Each drive wheel of a 3.5 kg floor robot turns on one of these, 60,000 a year, in dust, hair and water. Measured inward from the outer face of the wheel's web, the plastic hub grips over 8 mm in a 5.91 mm bore, a 6 mm bush lies from 13 to 19 mm, a loose spacer sleeve from 19.2 to 26, a gear 4.5 mm wide with a hexagonal bore 5.05 across flats from 26 to 30.5, and a 4 mm bush from 31.5 to 35.5. The part must carry up to 1 N m from gear to wheel, bear the whole robot's 34 N on the tyre, whose middle is 2 mm in from the datum, and keep wheel and gear from drifting apart.

Every neighbour slides on from one end, so beyond the knurl in the hub the diameter only steps down: a 5.95 mm shank, a hexagon 5 across flats, and a 3.95 mm tip. Both journals have 0.05 mm of play. Cold heading forms all this in 304 without cutting, and the steel stands the wet.

A 10 mm head bears on the wheel's web, and a knurl under the hub carries the torque. A plain shank, pressed 0.04 mm into the ABS hub, would hold only about 0.6 N m of the 1 N m when new, and less as the plastic creeps. So a straight knurl of 36 teeth, 6.2 mm over its crests, is rolled on from 1 to 7 mm below the head. Its crests bite 0.145 mm into the hub, and 1 N m then presses on the plastic with about 11 MPa, where ABS yields at about 40 MPa. The hexagon drives the gear. Behind it, a groove for a 0.6 mm spring clip fits into the 1 mm between gear and bush and holds the stack together.

With 34 N on the tyre, 14 mm out from the middle of the larger bush, bending is 476 N mm, or 23 MPa in the shank. The small bush then takes 28 N, which gives about 23 MPa at the 3.2 mm groove.

The full 1 N m adds more: 29 N along the floor at the tyre's 35 mm radius, and 68 N on the gear's teeth at 15.75 mm. At worst, bending in the shank is then 622 N mm, which with the torque makes 52 MPa, and the small bush takes 84 N, which gives about 69 MPa at the groove. Even annealed 304 yields only at about 205 MPa, so both hold.

CAD program (CadQuery, mm):

```python
"""Axle."""

import math
import cadquery as cq

PLAY = 0.05
AXLE_D, AXLE_TIP, AXLE_HEX, AXLE_STEPS = 6 - PLAY, 4 - PLAY, 5, (26, 30.5)  # the hexagon lies between the steps
CLIP_D, CLIP_GROOVE = 3.2, (30.6, 31.25)  # DIN 6799 3.2
KNURL_D, KNURL_TEETH, KNURL_DEPTH, KNURL = 6.2, 36, 0.25, (1, 7)  # rolled on for the wheel's hub, from and to so far below the head


def polar(centre, radius, angle):
    return centre[0] + radius * math.cos(math.radians(angle)), centre[1] + radius * math.sin(math.radians(angle))


def headed(d, length, head, height):
    """A cold-headed pin; the head stands on z = 0 and the shank points down."""
    return (
        cq.Workplane("XZ")
        .polyline([(0, -length), (d / 2 - 0.3, -length), (d / 2, 0.3 - length), (d / 2, 0), (head / 2, 0), (head / 2, height), (0, height)])
        .close()
        .revolve(360, (0, 0, 0), (0, 1, 0))
        .faces(">Z")
        .edges()
        .fillet(0.4)
    )


AXLE = (AXLE_D, 35, 10, 2)

(d, length, head, height), (shoulder, neck) = AXLE, AXLE_STEPS

# makes room for the knurl, whose roots lie below the shank's face
room = cq.Workplane("XY").workplane(offset=-KNURL[1]).circle((d + 1) / 2).circle((d - 0.5) / 2).extrude(KNURL[1] - KNURL[0])
knurl = (
    cq.Workplane("XY")
    .workplane(offset=-KNURL[1])
    .polyline([polar((0, 0), KNURL_D / 2 - KNURL_DEPTH * (k % 2), 180 / KNURL_TEETH * k) for k in range(2 * KNURL_TEETH)])
    .close()
    .extrude(KNURL[1] - KNURL[0])
)
hexagon = cq.Workplane("XY").workplane(offset=-neck).polygon(6, 2 * AXLE_HEX / math.sqrt(3)).extrude(neck - shoulder)
tip = (
    cq.Workplane("XZ")
    .polyline([(0, -neck), (0, -length), (AXLE_TIP / 2 - 0.3, -length), (AXLE_TIP / 2, 0.3 - length), (AXLE_TIP / 2, -neck)])
    .close()
    .revolve(360, (0, 0, 0), (0, 1, 0))
)
groove = cq.Workplane("XY").workplane(offset=-CLIP_GROOVE[1]).circle(d / 2).circle(CLIP_D / 2).extrude(CLIP_GROOVE[1] - CLIP_GROOVE[0])

result = headed(d, shoulder, head, height).cut(room).union(knurl).union(hexagon).union(tip).cut(groove)
```
